- Closes the top and both ends of the clean-air chamber on an oil mist collector. It must be airtight.
- Datum: the middle of the chamber's lower edge; x runs along the cabinet.
- Front and back walls stand with their inner faces 718 mm apart. The chamber's outline rises upright at x = ±1,200 to a height of 506, slopes inward at 45 degrees, and runs level at 740 from x = -966 to 966. Lifting ears stand above the slopes.
- A filter deck meets both ends at a height of 112.
- Under the level part stand two bulkheads, at x = ±400, three cross ribs, at x = 0 and ±700, and two blower posts, at x = ±300.
- Worst load: 5 kPa of suction, with the dampers shut at full speed.
- Filtered air inside, with traces of oil; a workshop hall at 10 to 40 °C outside.
- 80 a year, from a sheet-metal shop without press dies.

Every seam in this chamber has to be welded tight, so I make ends, slopes and top from one sheet. Four 45 degree bends replace four seams of 718 mm, or 2.9 m of seal weld. What remains is one long weld along each wall.

The sheet is 718 mm wide and fits between the walls. Its outer face follows the chamber's outline, so the corner can be welded from outside as well as from below.

It is 3 mm S235. Bulkheads and ribs divide the level part into fields of 400 mm at most. At 5 kPa a strip held at both sides sees 0.005 x 400² / 12 / 1.5 = 44 N/mm². The slopes are shorter, at 331 mm, and so are the ends above the deck, at 394 mm.

Laser cutting and folding need no dies, which suits 80 a year. The bends have a 3 mm inner radius, equal to the sheet. It is painted with the welded chamber, so the seams are covered too.

The model, in build123d:

```python
"""Plenum roof. Both ends, both shoulders and the roof in one sheet."""

from build123d import *

SHEET = 3
BAY_W, DEPTH = 800, 724
LENGTH = 3 * BAY_W
END, SIDE = LENGTH / 2, DEPTH / 2
SUMP_TOP, BAY_H, SHOULDER_Z, ROOF_Z = 1056, 908, 2478, 2712
JOINT_GAP = 4
BAY_Z = SUMP_TOP + JOINT_GAP
PLENUM_Z = BAY_Z + BAY_H + JOINT_GAP
IN_Y = SIDE - SHEET
PLENUM_H, SHOULDER = ROOF_Z - PLENUM_Z, ROOF_Z - SHOULDER_Z
EAVE = PLENUM_H - SHOULDER


def bent(points, t, radii=None):
    """The section of a bent sheet: one face runs through the points and the metal lies to its left. The inner radii are t unless given."""
    near = [Vector(p) for p in points]
    ways = [(b - a).normalized() for a, b in zip(near, near[1:])]
    lefts = [Vector(-way.Y, way.X) for way in ways]
    far = [p + (a + b) * (t / (1 + a.dot(b))) for p, a, b in zip(near, [lefts[0], *lefts], [*lefts, lefts[-1]])]
    with BuildSketch() as sketch:
        Polygon(*near, *far[::-1], align=None)
        for k, radius in enumerate(radii or [t] * (len(near) - 2), 1):
            outer, inner = (near[k], far[k]) if ways[k - 1].cross(ways[k]).Z > 0 else (far[k], near[k])
            fillet(sketch.vertices().sort_by_distance(outer)[0], radius + t)
            fillet(sketch.vertices().sort_by_distance(inner)[0], radius)
    return sketch.sketch


def mirrored(points):
    return [(-u, v) for u, v in points[::-1]]


half = [(END, 0), (END, EAVE), (END - SHOULDER, PLENUM_H)]
with BuildPart() as roof:
    extrude(Plane.XZ * bent([*half, *mirrored(half)], SHEET), IN_Y, both=True)

result = roof.part
```
